This cover closes the lower left rear of a drone's body, 100 a year, and takes only air load and knocks. Datum: the lower deck's underside at the aircraft's centre.

It starts at the next cover, 150 mm back, and ends at the tail frame, 410 mm back. Its outside continues the body: half width 163 mm and lowest line 62 mm down at 190 mm back, 159 mm and 1 mm up at 410 mm. The cowl's edge is 73 mm up. The arm frame fills the space above the deck as far as 266 mm back. A belly box has its side 106 mm out, with screw heads 2.4 mm proud at 372 mm back. M3 threads in the deck are 119 mm out, 170 and 347 mm back. The tail frame has a screw boss with its face 155.5 mm out, 403 mm back, 59 mm up. A hydrogen purge hose, 6 mm across, ends 135 mm out, 362 mm back, 10 mm down, and must vent outside.

The cover curves two ways and carries posts inside, and only 100 are made. Sintered PA12 needs no tool and prints the posts with the skin; paint then matches the body. The wall is 1.6 mm.

Ahead of 266 mm back the edge stops 3 mm below the deck, clear of the arm frame. Behind that it rises to the cowl, with a small gap. The inner edge stays 0.5 mm off the belly box, with a notch for its screw heads.

Two posts, 11 mm across, reach up to the deck. Each is bored 7.5 mm from below to a 3 mm floor, so a short M3 screw holds the cover and its head is hidden. At the tail a 4 mm thick round pad takes the side screw into the frame's boss. An 8 mm hole lets the end of the purge hose through.

The part in CadQuery (millimetres):

```python
"""Left tail cheek. The nose points to +Y and the left is -X. Z counts from the ground: the brief's datum, the deck's underside, is at Z = 411."""

import math
import cadquery as cq

CLEAR = {3: 3.4, 4: 4.5, 5: 5.5, 6: 6.6}
ARM_Z = 438
FRAME_H, DECK_T = 50, 2
DECK_TOP = ARM_Z - FRAME_H / 2
DECK_Z = DECK_TOP - DECK_T
WALL = 1.6
PANEL_GAP = 0.3
WAIST_Z, PAN_RIM_Z, SIDE_DRAFT = 484, 408, 3
BODY_ROWS = [(-450, 158, 616, 425, 0.97, 0.63), (-410, 159, 624, 412, 0.95, 0.62), (-340, 161, 638, 387, 0.92, 0.6), (-265, 163, 649, 363, 0.89, 0.56), (-190, 163, 655, 349, 0.86, 0.5),
             (-100, 163, 657, 345, 0.85, 0.47), (0, 163, 652, 345, 0.85, 0.47), (100, 163, 643, 345, 0.85, 0.47), (190, 163, 631, 350, 0.85, 0.47),
             (270, 162, 618, 362, 0.85, 0.47), (335, 161, 607, 380, 0.85, 0.5), (380, 160, 598, 401, 0.85, 0.52), (410, 156, 588, 420, 0.85, 0.55),
             (430, 149, 573, 438, 0.85, 0.6), (443, 139, 553, 453, 0.85, 0.65), (452, 124, 531, 466, 0.85, 0.7), (458, 106, 510, 476, 0.85, 0.75),
             (460, 96, 500, 480, 0.85, 0.8)]  # y, half width, top, bottom, fullness above and below
SEAM_Y = 150  # each side of the lower shell is three lengths that fit the printer
ARM_GAP_Y = 266
PAN_SCREW_X, PAN_SCREW_Y, PAN_BOSS_FLOOR = 119, (-347, -170), 3
TAB_X, TAB_Y, TAB_Z, TAB_PAD_T = 155.5, -403, 470, 4
BEZEL_Y = -410
LEDGE_HALF = 106.5
BELLY_HALF = 106
BELLY_Y = (-381, 218)
BELLY_SCREW_IN = 9
PURGE_HOLE = (-135, -362)
FAR = 800


def block(x0, x1, y0, y1, z0, z1):
    return cq.Workplane(origin=(x0, y0, z0)).box(x1 - x0, y1 - y0, z1 - z0, centered=False)


def rounds(d, points, z, length):
    """Cylinders that run down from z at each point."""
    return cq.Workplane(origin=(0, 0, z)).pushPoints(points).circle(d / 2).extrude(-length)


BELLY_SCREW_Y = BELLY_Y[0] + BELLY_SCREW_IN
PAN_SCREWS = [(-PAN_SCREW_X, y) for y in PAN_SCREW_Y]


def body_section(y, half, top, bottom, above, below):
    lean = math.tan(math.radians(SIDE_DRAFT))
    edges = []
    for z, full in ((top, above), (bottom, below)):
        for side in (1, -1):
            points = [(side * half, y, WAIST_Z),
                      (side * (half - lean * full * abs(z - WAIST_Z)), y, WAIST_Z + full * (z - WAIST_Z)),
                      (side * (half - lean * abs(z - WAIST_Z)), y, z),
                      (side * full * half, y, z),
                      (0, y, z)]
            edges.append(cq.Edge.makeBezier([cq.Vector(*point) for point in points]))
    return cq.Wire.assembleEdges(edges)


def skin(depth):
    """The body's solid, depth inside its outer face."""
    sections, last = [], len(BODY_ROWS) - 1
    for k, (y, *sizes, above, below) in enumerate(BODY_ROWS):
        before, after = BODY_ROWS[max(k - 1, 0)], BODY_ROWS[min(k + 1, last)]
        slopes = [(after[i] - before[i]) / (after[0] - before[0]) for i in (1, 2, 3)]
        back = depth if k in (0, last) else -depth * math.sin(math.atan(slopes[1]))
        sizes = [size - slope * back - way * depth * math.hypot(1, slope) for size, slope, way in zip(sizes, slopes, (1, 1, -1))]
        sections.append(body_section(y - back, *sizes, above, below))
    return cq.Workplane(obj=cq.Solid.makeLoft(sections))


y1 = -SEAM_Y - PANEL_GAP

# the wall and its posts
piece = (
    block(-FAR, -LEDGE_HALF, BEZEL_Y, y1, 0, WAIST_Z - PANEL_GAP / 2)
    .cut(skin(WALL))
    .cut(block(-FAR, FAR, -ARM_GAP_Y - PANEL_GAP, ARM_GAP_Y + PANEL_GAP, PAN_RIM_Z, FAR))
    .union(rounds(11, PAN_SCREWS, DECK_Z, 100))
    .intersect(skin(0))
)

# the tab's pad and its screw hole
tab = cq.Workplane("YZ", origin=(-TAB_X, TAB_Y, TAB_Z))
piece = piece.union(tab.circle(9 / 2).extrude(-TAB_PAD_T))
piece = piece.cut(tab.circle(CLEAR[3] / 2).extrude(-TAB_PAD_T))

piece = (
    piece
    .cut(block(-BELLY_HALF - 3.5, -BELLY_HALF, BELLY_SCREW_Y - 4, BELLY_SCREW_Y + 4, 0, DECK_TOP))  # passes the belly's screws
    .cut(rounds(7.5, PAN_SCREWS, DECK_Z - PAN_BOSS_FLOOR, 100))
    .cut(rounds(CLEAR[3], PAN_SCREWS, DECK_Z, PAN_BOSS_FLOOR))
    .cut(rounds(8, [PURGE_HOLE], ARM_Z, 100))
)

result = piece
```
